On top of a delivery robot, a housing shows guests a touchscreen and covers the electronics well; it stands in the lid's recess, may rise 111 mm above the recess floor, and 300 are needed a year. From the robot's centre it must enclose a rim that reaches 139 mm to each side, 22 ahead and 222 behind, 16.5 mm high in front and 28 behind, and it is held by M4 nuts 98 mm each side, at 191 and 177 mm back and 83 and 95 mm up. It holds a 262 x 150 x 10 mm screen with a 239 x 134 picture, a camera with a 10.6 mm nose, an aerial, a loudspeaker, a 16 mm stop button, a 12 mm push button and a 40 x 16 socket, and takes pushes of 75 N.

The aerial inside rules out metal, and a deep hood with sloping sides suits vacuum forming, so the pod is 3 mm white ABS.

It is a wedge. The face is 223 mm long, for screen and camera, and leans 26 degrees from the horizontal. At 35 degrees the face alone would rise 128 mm, over the limit; as built, the top is 110 mm above the recess floor. The foot runs from 50 mm ahead of the centre to 236 behind, round the whole rim. The sides flare by 11 degrees, which also lets the part off its tool.

The window is 250 x 138 mm, so the screen's glass laps the sheet by 6 mm all round, and its edge is bevelled by 1.5 mm.

Buttons, socket, 24 small loudspeaker holes and the four fixing holes are on the sloping back, out of the guest's way.

The model, in build123d:

```python
"""Pod, drawn in its place on the robot: x = y = 0 is the robot's centre, the front faces -y, and z = 0 is the ground, so the recess floor is at z = 1089."""

import math
from build123d import *

BASE = (280, 305, 188, 212, 80)
WALL = 3
WAIST = 190  # height above the recess floor of the block that the pod is cut from
BOND = 0.18
RECESS_Z = 1089
SCREEN_Y, SCREEN_Z, SCREEN_TILT = 69, 1154, 26
WINDOW_W, WINDOW_H, WINDOW_R, WINDOW_BEVEL = 250, 138, 3.5, 1.5
POD_FACE_W, POD_BELOW, POD_ABOVE, POD_FLARE = 300, 118, 105, 11
POD_FRONT, POD_REAR, POD_HEEL_Y, POD_HEEL_Z = -50, 236, 230, 1141
POD_HEEL_R, POD_CORNER_R, POD_CHIN_R, POD_EDGE_R = 45, 40, 20, 6
FACE_CAMERA_V, FACE_CAMERA_HOLE = -90, 11
POD_BRACKET_X = 98
POD_SCREWS_V = (50, 68)
STOP_AT, STOP_HOLE, RELEASE_AT, BUTTON_HOLE = (0, 30), 16.2, (52, 34), 12.2  # on the pod's back
SOCKET_AT = (52, 62)  # service socket on the pod's back
SPEAKER_AT, GRILLE, GRILLE_PITCH, GRILLE_HOLE = (-52, 48), (6, 4), 7, 3
PANEL_CUT = (40, 16)
CLEAR = {3: 3.4, 4: 4.5, 6: 6.6, 8: 9}
SIDES = (1, -1)


def sind(angle):
    return math.sin(math.radians(angle))


def cosd(angle):
    return math.cos(math.radians(angle))


def both(points):
    return [(side * x, y) for side in SIDES for x, y in points]


def span(x0, x1, y0, y1, z0, z1):
    return Solid.make_box(x1 - x0, y1 - y0, z1 - z0, Plane((x0, y0, z0)))


POD_FACE = Plane((0, SCREEN_Y, SCREEN_Z), (1, 0, 0), (0, -sind(SCREEN_TILT), cosd(SCREEN_TILT)))
POD_RIDGE = POD_FACE.from_local_coords((0, POD_ABOVE, 0))
BACK_TILT = math.degrees(math.atan2(POD_RIDGE.Z - POD_HEEL_Z, POD_HEEL_Y - POD_RIDGE.Y))
POD_BACK = Plane((0, POD_HEEL_Y, POD_HEEL_Z), (-1, 0, 0), (0, sind(BACK_TILT), cosd(BACK_TILT)))
POD_SIDES = [Plane(POD_FACE.from_local_coords((side * POD_FACE_W / 2, 0, 0)), z_dir=POD_FACE.x_dir * side * cosd(POD_FLARE) + POD_FACE.z_dir * sind(POD_FLARE)) for side in SIDES]
POD_SCREWS = both([(POD_BRACKET_X, v) for v in POD_SCREWS_V])
GRILLE_HOLES = [(SPEAKER_AT[0] + (i - (GRILLE[0] - 1) / 2) * GRILLE_PITCH, SPEAKER_AT[1] + (j - (GRILLE[1] - 1) / 2) * GRILLE_PITCH) for j in range(GRILLE[1]) for i in range(GRILLE[0])]


def pod_body(wall=0, below=0):
    """A wedge with flared sides; below carries it on under its foot."""
    chin = POD_FACE.from_local_coords((0, -POD_BELOW, 0))
    front = Plane(chin, (1, 0, 0), (0, RECESS_Z - chin.Z, chin.Y - POD_FRONT))
    heel = Plane(POD_BACK.origin, (1, 0, 0), (0, POD_HEEL_Z - RECESS_Z, POD_REAR - POD_HEEL_Y))
    with BuildPart() as body:
        add(span(-BASE[0], BASE[0], -BASE[1], BASE[1], RECESS_Z - 40, RECESS_Z + WAIST))
        for plane in (POD_FACE, POD_BACK, heel, *POD_SIDES):
            split(bisect_by=plane.offset(-wall), keep=Keep.BOTTOM)
        fillet(body.edges().sort_by_distance(heel.origin)[0], POD_HEEL_R - wall)
        fillet([e for e in body.edges() if e.center().Y > POD_RIDGE.Y and abs(e.center().X) > 1], POD_CORNER_R - wall)
        split(bisect_by=front.offset(-wall), keep=Keep.BOTTOM)
        fillet([e for e in body.faces().sort_by(Axis.Y)[0].edges() if abs(e.center().X) > 1], POD_CHIN_R - wall)
        split(bisect_by=Plane.XY.offset(RECESS_Z - below))
        face = body.faces().filter_by(lambda f: f.normal_at().dot(POD_FACE.z_dir) > 0.999)[0]
        fillet(face.edges(), POD_EDGE_R - wall)
    return body.part


with BuildPart() as pod:
    add(pod_body(below=-BOND))
    add(pod_body(WALL, 1), mode=Mode.SUBTRACT)
    with BuildSketch(POD_FACE):
        RectangleRounded(WINDOW_W, WINDOW_H, WINDOW_R)
        with Locations((0, FACE_CAMERA_V)):
            Circle(FACE_CAMERA_HOLE / 2)
    extrude(amount=WALL + 1, both=True, mode=Mode.SUBTRACT)
    face = pod.faces().filter_by(lambda f: f.normal_at().dot(POD_FACE.z_dir) > 0.999)[0]
    chamfer(face.inner_wires().sort_by(SortBy.LENGTH)[-1].edges(), WINDOW_BEVEL)
    with BuildSketch(POD_BACK):
        for d, points in ((STOP_HOLE, [STOP_AT]), (BUTTON_HOLE, [RELEASE_AT]), (CLEAR[4], POD_SCREWS), (GRILLE_HOLE, GRILLE_HOLES)):
            with Locations(points):
                Circle(d / 2)
        with Locations(SOCKET_AT):
            RectangleRounded(*PANEL_CUT, 2)
    extrude(amount=WALL + 1, both=True, mode=Mode.SUBTRACT)

result = pod.part
```
